A lifting platform with a 60 mm stroke runs on three vertical posts. Design the column that guides one post and provides both end stops.

Datum is the machined seat below: 85 mm across, with a 44.6 mm hole and four M6 threads on a 72 mm circle.

The post is 25 mm thick. It slides in two bronze bushes, each 30 mm outside and 15 long, with a flange 36 x 2.5. The platform's underside is at +144 when lowered and must land on the upper bush's flange. A washer 32 mm across is screwed under the post, its upper face at -1 when lowered. After 60 mm it must meet the lower bush's flange. The washer is fitted from below.

Braking puts 250 N sideways on each post, at +204 when raised. A drive fault can press 2.7 kN on a stop. Yearly need: 900.

The stops set the heights. The top face is at 141.5, so that the 2.5 mm bush flange ends at 144. The washer rises to 59, so the ledge for the lower bush lies at 61.5.

Below that ledge the bore opens to 37 mm. It takes the 36 mm flange and lets the 32 mm washer travel and be reached from below. Above it, both bush seats are 30 mm and are bored in one chucking, since two seats out of line would jam the post. The flanges' outer faces are 85 mm apart, a good base against tilting.

I turn it from 6061. The tube is 45 mm outside, which leaves a 4 mm wall at the wide bore. 250 N at 196 mm above the foot gives 49 Nm and 10 MPa there. A 44.5 mm spigot centres the column, and an 84 mm foot, 8 thick, takes the screws.

The part in FreeCAD (millimetres):

```python
"""Guide column."""

import math
import FreeCAD as App
import Part
from FreeCAD import Vector

CLEAR = {3: 3.4, 4: 4.5, 5: 5.5, 6: 6.6, 8: 9}
LEAD_IN = 0.5


def polar(radius, angle, x=0, y=0):
    return (x + radius * math.cos(math.radians(angle)), y + radius * math.sin(math.radians(angle)))


def circle_of(radius, count, phase=0, x=0, y=0):
    return [polar(radius, phase + 360 * k / count, x, y) for k in range(count)]


LENGTH = 950
BASE_Z, BASE_T = 22, 6
FLOOR = BASE_Z + BASE_T
BUSH_D = 30
BUSH_COLLAR = 2.5
STROKE = 60
FRAME_Z = 179
FOOT_D = 84
FOOT_T = 8
FOOT_BOLTS = circle_of(36, 4, 45)
FOOT_SPIGOT = 11
SPIGOT_D = 44.5
STAND_T = 8
STAND_SPOT = 1
FOOT_Z = FLOOR + STAND_T - STAND_SPOT
COLUMN_D, COLUMN_ROOM = 45, 37
COLUMN_H = FRAME_Z - BUSH_COLLAR - FOOT_Z
POST_Z = 34
COLUMN_LEDGE = POST_Z + STROKE + BUSH_COLLAR - FOOT_Z


def lathe(points):
    """A half section through (radius, z), revolved about Z."""
    corners = [Vector(r, 0, z) for r, z in points]
    section = Part.Face(Part.makePolygon(corners + corners[:1]))
    return section.revolve(Vector(0, 0, 0), Vector(0, 0, 1), 360)


def through(shape, points, diameter):
    return shape.cut([Part.makeCylinder(diameter / 2, 2 * LENGTH, Vector(x, y, -LENGTH)) for x, y in points])


seat, room, c = BUSH_D / 2, COLUMN_ROOM / 2, LEAD_IN
column = lathe([(room + c, -FOOT_SPIGOT), (SPIGOT_D / 2 - c, -FOOT_SPIGOT), (SPIGOT_D / 2, c - FOOT_SPIGOT), (SPIGOT_D / 2, 0), (FOOT_D / 2, 0), (FOOT_D / 2, FOOT_T - c),
                (FOOT_D / 2 - c, FOOT_T), (COLUMN_D / 2, FOOT_T), (COLUMN_D / 2, COLUMN_H - c), (COLUMN_D / 2 - c, COLUMN_H), (seat + c, COLUMN_H), (seat, COLUMN_H - c),
                (seat, COLUMN_LEDGE + c), (seat + c, COLUMN_LEDGE), (room, COLUMN_LEDGE), (room, c - FOOT_SPIGOT)])
column = through(column, FOOT_BOLTS, CLEAR[6])

result = column
Part.show(result)
```
